Lifting fork for a 1,000 kg stacker whose support legs run under the forks. 600 a year.

Datum: the fork face (x = 0, load side negative), and the fork's top surface.

- Reach 1,150 mm, 170 wide. Worst load on one fork: 7.2 kN at x = -600.
- When lowered, the fork nests over a leg up to 130 mm wide, whose top is 10 mm below the datum. Nothing may hang more than 65 mm below it.
- Two rollers in the leg, 64 mm wide, rise to 1.5 mm below the datum, and pass through the fork's top between x = -823 and -677.
- At the root, a 40 mm heel plate has an arch 172 mm wide, with corners of radius 23.
- A separate nose piece closes the last 158 mm from below. A sensor bracket there takes three M5 screws, at (-1008, ±15) and (-980, 0). No head may stand proud.

Separate stiffeners will share the bending over the first 560 mm, but the fork alone must not yield.

Only 10 mm lies between pallet and leg, so the depth has to go down beside the leg. That makes the fork a channel. Its 8 mm top leaves 2 mm over the leg, and its sides reach 60 mm down with 154 between them.

It is laser-cut from S355 and pressed on the brake. The inside radius is 15 mm, about as tight as this plate bends, and gives the 23 outside that the arch expects. At the root 7.2 kN × 600 mm over some 14,500 mm³ makes 298 MPa. That is below the yield of 355, but it does need the stiffeners for long life.

The channel runs 32 mm into the heel plate, so it can be welded on both faces. A slot from -831 to -643, at least 86 mm wide, lets the rollers rise into the top. Its long edges bow out to within 11 mm of the bends, where the brake's die would pull them out of shape, so the slot is left out of the blank and cut after pressing. For the last 158 mm only the flat top goes on, with a relief beside each bend, and the nose piece fits under it. The three screw holes are countersunk.

The model, in CadQuery:

```python
"""Fork. A pressed channel that wraps over its leg; its top runs on flat over the tip. z = 0 is its top."""

import cadquery as cq

CLEAR = {3: 3.4, 4: 4.5, 5: 5.5, 6: 6.6, 8: 9, 10: 11, 12: 13.5, 16: 16.3, 20: 21, 22: 22.3}  # holes that threads pass through
FORK_L = 1150
FORK_W = 170
FORK_H = 60
FORK_T = 8
FORK_R = 15
FORK_ROOT = 32
TIP_L = 158
TIP_T = 6
TIP_RELIEF = 8  # between the bends and the flat top of the tip
FORK_SLOT_X, FORK_SLOT_W, FORK_SLOT_BOW = (-831, -643), 86, 8
TIP_SCREWS = [(-1008, -15), (-1008, 15), (-980, 0)]

(a, b), w, half, seam = FORK_SLOT_X, FORK_SLOT_W / 2, FORK_W / 2, TIP_L - FORK_L
neck = half - FORK_T - FORK_R
tongue = [(seam, neck), (seam - TIP_RELIEF, neck), (seam - TIP_RELIEF, half), (-FORK_L, half)]

inside = (
    cq.Workplane("XY", origin=(seam, 0, -FORK_H))
    .box(FORK_ROOT - seam, FORK_W - 2 * FORK_T, FORK_H - FORK_T, centered=(False, True, False))
    .edges("|X and >Z")
    .fillet(FORK_R)
)
channel = (
    cq.Workplane("XY", origin=(seam, 0, -FORK_H))
    .box(FORK_ROOT - seam, FORK_W, FORK_H, centered=(False, True, False))
    .edges("|X and >Z")
    .fillet(FORK_R + FORK_T)
    .cut(inside)
)
tip = (
    cq.Workplane("XY")
    .polyline(tongue + [(x, -y) for x, y in reversed(tongue)])
    .close()
    .extrude(-FORK_T)
    .edges("|Z and <X")
    .fillet(2 * TIP_T)
)
slot = (
    cq.Workplane("XY")
    .moveTo(a, -w)
    .threePointArc(((a + b) / 2, -w - FORK_SLOT_BOW), (b, -w))
    .lineTo(b, w)
    .threePointArc(((a + b) / 2, w + FORK_SLOT_BOW), (a, w))
    .close()
    .extrude(-FORK_T)
    .edges("|Z")
    .fillet(4)
)

# for ISO 10642 screws
result = (
    channel.union(tip)
    .cut(slot)
    .copyWorkplane(cq.Workplane("XY"))
    .pushPoints(TIP_SCREWS)
    .cskHole(CLEAR[5], 2 * (1.12 * 5 + 0.1), 90)
)
```
